A gear is needed to pass a motor's drive, at equal speed, to a ground 10 mm shaft that runs at about 50 rpm and drives two crawler wheels, with 2.4 N m rated and 4.8 N m peak in either direction. Measured from the face of the plate that holds the shaft's bearing (inner ring 10 mm bore, 12.9 mm outside, flush with that face), the mating gear's teeth run from 1.2 to 9.2 mm; it has 22 teeth of module 1 at 20°, 22 mm away between centres, while a twin shaft with the same gear turns 25 mm away and the gear room is 18 mm deep. It works in grease in a dry, sealed hull at -5 to 40 °C, and we use 240 a year.

Equal speed at 22 mm between centres means 22 teeth of module 1. The tips are then 24 mm across and pass the twin gear with 1 mm to spare.

At 4.8 N m the tooth force is 4.8 / 0.011 = 436 N. On an 8 mm face with a form factor of 0.33 that is 165 MPa at the root, easy for 42CrMo4. The teeth are hardened for wear, and the bore is ground afterwards so that hardening doesn't spoil its fit.

An 18 mm hub, 7 mm long, takes a reamed 3 mm cross hole. A pin there carries 480 N at each side of the shaft and can't creep under reversing drive as a set screw can.

On the other side a boss 1 mm high and 12.6 mm across faces the bearing. It can touch only the inner ring, so the teeth never rub on the plate. The whole gear is 16 mm long.

The part in CadQuery (millimetres):

```python
"""Lay gear. z = 0 is the boss's face, which stands 0.2 mm off the face of the bearing and its plate."""

import math
import cadquery as cq


def polar(r, degrees):
    return r * math.cos(math.radians(degrees)), r * math.sin(math.radians(degrees))


SPUR_TEETH = 22
SPUR_PIN = 12.5


def half_tooth(module, teeth, r, backlash):
    """Half the angle of a 20 degree involute tooth at radius r."""
    pitch_r, pressure = module * teeth / 2, math.radians(20)
    there = math.acos(min(1, pitch_r * math.cos(pressure) / r))
    return math.degrees((math.pi * module / 2 - backlash) / (2 * pitch_r) + math.tan(pressure) - pressure - math.tan(there) + there)


def gear(plane, module, teeth, backlash):
    """A spur gear's outline, with a tooth on +x."""
    pitch_r, step = module * teeth / 2, 360 / teeth
    root, tip = pitch_r - 1.25 * module, pitch_r + module
    start = max(root, pitch_r * math.cos(math.radians(20)))
    flank = [(r, half_tooth(module, teeth, r, backlash)) for r in (start, (start + tip) / 2, tip)]
    base = flank[0][1]
    sketch = plane.moveTo(*polar(root, -base))
    for k in range(teeth):
        up = [polar(r, k * step - a) for r, a in flank]
        down = [polar(r, k * step + a) for r, a in flank[::-1]]
        if k > 0:
            sketch = sketch.lineTo(*polar(root, k * step - base))
        if start > root:
            sketch = sketch.lineTo(*up[0])
        sketch = sketch.threePointArc(up[1], up[2]).lineTo(*down[0]).threePointArc(down[1], down[2])
        if start > root:
            sketch = sketch.lineTo(*polar(root, k * step + base))
    return sketch.close()


part = (
    gear(cq.Workplane("XY", origin=(0, 0, 1)), 1, SPUR_TEETH, 0.08)
    .extrude(8)
    .faces(">Z").workplane().circle(9).extrude(7)
    .faces("<Z").workplane().circle(6.3).extrude(1)
    .faces("<Z").workplane().hole(10)
)
part = part.faces("<Z or >Z").edges(cq.selectors.RadiusNthSelector(0)).chamfer(0.3)

pin_hole = cq.Workplane("XZ", origin=(0, 0, SPUR_PIN)).circle(3 / 2).extrude(10, both=True)

result = part.cut(pin_hole)
```
